Four tie rods hold a toy robot's head together, and this part closes each of them at the top. Pupils take it off and put it back whenever they fit an add-on board, with fingers only.

The datum is the upper face of the top plate, which is 2 mm plastic with a 3.2 mm hole. At the two rear rods the plate ends 3.5 mm behind the hole's middle, and its edge is rounded by 0.9 mm. The rod's M3 end stands 3.5 mm above that face, with a 0.4 mm chamfer. The part has to pull the plate down before the rod reaches any end inside it. Nothing sharp may be left on top, because it's the highest point of the robot and gets handled. It's also in plain view, so it should look neat. Dry rooms only.

We need 20,000 a year.

At 20,000 a year a die pays, and it gives the grip and the dome in one shot, where turning would need a separate knurling step. So this is a zinc die casting with a cored lead hole, which is then drilled, tapped M3 and chromed.

For the fingers there is a rim of 16 round teeth, about 10 mm across and 1.8 mm thick. It also spreads the clamping force on the plastic plate, though at the rear rods it stands out 1.6 mm over the plate's edge and doesn't bear all round. Above it the body is 6.6 mm wide with 1.5° of draft, and its top edge is rounded by 2.8 mm into a dome, so no thread or edge is exposed there. On the rim, teeth with square edges would miss that need just where the fingers grip, so their upper edge is rounded by 0.3 mm. The corners between the teeth and the rim are rounded by 0.2 mm, so that this edge runs round without a break. The flash at the lower edge is tumbled off before chroming. The whole nut is 8 mm high.

The thread is 4.5 mm deep. The rod fills 3.5 mm of it, which leaves 1 mm to pull the plate down before the rod runs out of thread. The drilled hole goes 1 mm deeper, as room for the tap.

CAD program (CadQuery, mm):

```python
"""Cap nut. Domed M3 thumb nut with a toothed rim."""

import cadquery as cq

CAP_D, CAP_H, CAP_CROWN, CAP_DRAFT = 6.6, 8, 2.8, 1.5
CAP_RIM_D, CAP_RIM_T, CAP_TEETH, CAP_TOOTH_D = 9.2, 1.8, 16, 1.2
CAP_RIM_EDGE, CAP_TOOTH_ROOT = 0.3, 0.2  # roundings: upper edge for the fingers, and corners between teeth and rim
CAP_THREAD, CAP_DRILL = 4.5, 5.5  # depths


def cap_nut_blank():
    teeth = (
        cq.Workplane("XY")
        .polarArray(CAP_RIM_D / 2 - 0.1, 0, 360, CAP_TEETH)
        .circle(CAP_TOOTH_D / 2)
        .extrude(CAP_RIM_T)
    )
    rim = (
        cq.Workplane("XY")
        .circle(CAP_RIM_D / 2)
        .extrude(CAP_RIM_T)
        .union(teeth)
        .edges("|Z")
        .fillet(CAP_TOOTH_ROOT)
        .faces(">Z")
        .edges()
        .fillet(CAP_RIM_EDGE)
    )
    dome = (
        cq.Workplane("XY", origin=(0, 0, CAP_RIM_T))
        .circle(CAP_D / 2)
        .extrude(CAP_H - CAP_RIM_T, taper=CAP_DRAFT)
    )
    return (
        rim.union(dome)
        .faces(">Z")
        .edges()
        .fillet(CAP_CROWN)
        .edges("%CIRCLE")
        .filter(lambda e: abs(e.radius() - CAP_D / 2) < 1e-6)
        .fillet(0.4)
    )


def tapped(d, pitch, thread, drill):
    """The room of a blind tapped hole that rises from z = 0, with the drill's point."""
    core = (d - pitch) / 2
    return (
        cq.Workplane("XZ")
        .polyline([(0, 0), (d / 2, 0), (d / 2, thread), (core, thread), (core, drill), (0, drill + 0.6 * core)])
        .close()
        .revolve(360, (0, 0, 0), (0, 1, 0))
    )


blank, hole = cap_nut_blank(), tapped(3, 0.5, CAP_THREAD, CAP_DRILL)

result = blank.cut(hole)
```
